Please design one cross piece that serves two places in the welded chassis of a 500 kg spraying robot. Heights are from the floor.

Place one: between the two plates that carry the drive wheels. Their inner faces are 540 mm apart. The piece's centre lies at 310 mm. Gearboxes below reach up to 257 mm, and the side rails above start at 380 mm. A wheel that skids on a bump pushes or pulls it lengthwise with up to 10 kN. The plates close off both of its ends.

Place two: across the rear ends of the side rails. These are 60 mm high and 40 mm wide, from 380 to 440 mm, with centres 500 mm apart and outer faces 540 mm apart. The deck lies flush on top. A centre beam, carried by a castor, pushes the middle up with 2.5 kN.

The frame is welded, then powder-coated and baked. We need 200 a year.

Both places ask for the same 540 mm length, so one piece can serve both. At the rear it must be 60 mm high to lie flush with the rails. The same height fits between gearboxes and rails at the axle, where it fills 280 to 340 mm.

I use 60 × 40 × 3 mm S235 tube, standing on its narrow side. It is sawn square at both ends, because every joint is a plain butt or face weld.

The rear place governs. 2.5 kN in the middle of a 500 mm span gives 313 N m. Over the section modulus of about 8,100 mm³ that the vent hole leaves, that is 39 MPa. At the axle, 10 kN over about 535 mm² gives 19 MPa.

The axle plates seal the tube, so a 4.5 mm hole in the middle of the lower wall lets hot air out during welding and baking. It faces down, so water drains too.

The model, in FreeCAD:

```python
"""Tie member. The origin is the middle of the tube, 310 mm above the floor at the axle and 410 mm at the rear; X runs along it, Z up."""

import FreeCAD as App
import Part
from FreeCAD import Vector

Z = Vector(0, 0, 1)


def both(half):
    return (-half, half)


TUBE_W, TUBE_H, TUBE_T = 40, 60, 3
RAIL_X = 250
FRAME_X = RAIL_X + TUBE_W / 2


def block(xs, ys, zs, r):
    """A block between limits; r rounds its edges along X."""
    box = Part.makeBox(xs[1] - xs[0], ys[1] - ys[0], zs[1] - zs[0], Vector(xs[0], ys[0], zs[0]))
    middle = (xs[0] + xs[1]) / 2
    return box.makeFillet(r, [e for e in box.Edges if abs(e.CenterOfMass.x - middle) < 0.001])


def tube(xs, ys, zs, wall):
    """Rectangular steel tube between limits."""
    outer = block(xs, ys, zs, 1.5 * wall)
    inner = block(xs, (ys[0] + wall, ys[1] - wall), (zs[0] + wall, zs[1] - wall), 0.5 * wall)
    return outer.cut(inner)


length = 2 * FRAME_X

member = tube(both(length / 2), both(TUBE_W / 2), both(TUBE_H / 2), TUBE_T)
member = member.cut(Part.makeCylinder(4.5 / 2, TUBE_H / 2, Vector(0, 0, -TUBE_H / 2), Z))  # vent

result = member
Part.show(result)
```
